- Fixed axle for two gear clusters in a servo gearbox; it also locates the gearbox cover.
- Datum: face of the housing wall, distances towards the cover.
- Housing: aluminium, blind hole 4.5 mm, 3.1 deep. The pin must stay fast here.
- Cover: its face is at 16.8, with a 4.5 mm hole down to 21.8. It must slide on at assembly.
- Clusters, steel, bored 4.5 mm (about 0.015 less once their wheels are pressed on): one from 0.1 to 5.8 at 2,700 rpm, one from 5.9 to 16.7 at 230 rpm.
- Stall loads: 730 N at 13.25, 292 N at 8.0 and 94 N at 4.3, at worst in the same direction.
- Runs in grease. 1,000 a year.

Two gears turn on this pin and 730 N bears on it near one end, so it needs a hard, smooth surface and support at both ends. It is turned from 100Cr6, hardened and ground.

The running length is 4.46 mm in diameter. That leaves about 0.025 mm in the gears after pressing and lets the cover slide on. The foot is 4.53 mm over 2.8 mm, a press fit in the housing. The thick part ends 0.2 mm below the wall face, so the first cluster cannot rub on it.

At 24 mm long, the pin reaches 4.2 mm into the cover and stops 0.8 mm short of the hole's end. Taken as a beam over 16.8 mm, the loads give about 2,670 N·mm, and 2,670 / 8.7 = 307 MPa, moderate for hardened bearing steel. Both ends have 0.3 mm chamfers for entry.

The part in CadQuery (millimetres):

```python
"""Long gear pin. Its pressed end is on z = 0, 3 mm below the face of the housing wall; the cover's end is up."""

import cadquery as cq

PIN_A_D = 4.5
PIN_A_L = 24
RUN = 0.04                  # a pin is so much thinner than the holes that turn or slide on it
PIN_PRESSED, PIN_EDGE = 2.8, 0.3           # the thicker end of a pin
PRESS = 0.03

d = PIN_A_D
length = PIN_A_L

result = (
    cq.Workplane("XY")
    .circle((d - RUN) / 2)
    .extrude(length)
    .union(cq.Workplane("XY").circle((d + PRESS) / 2).extrude(PIN_PRESSED))
    .faces("<Z or >Z")
    .edges()
    .chamfer(PIN_EDGE)
)
```
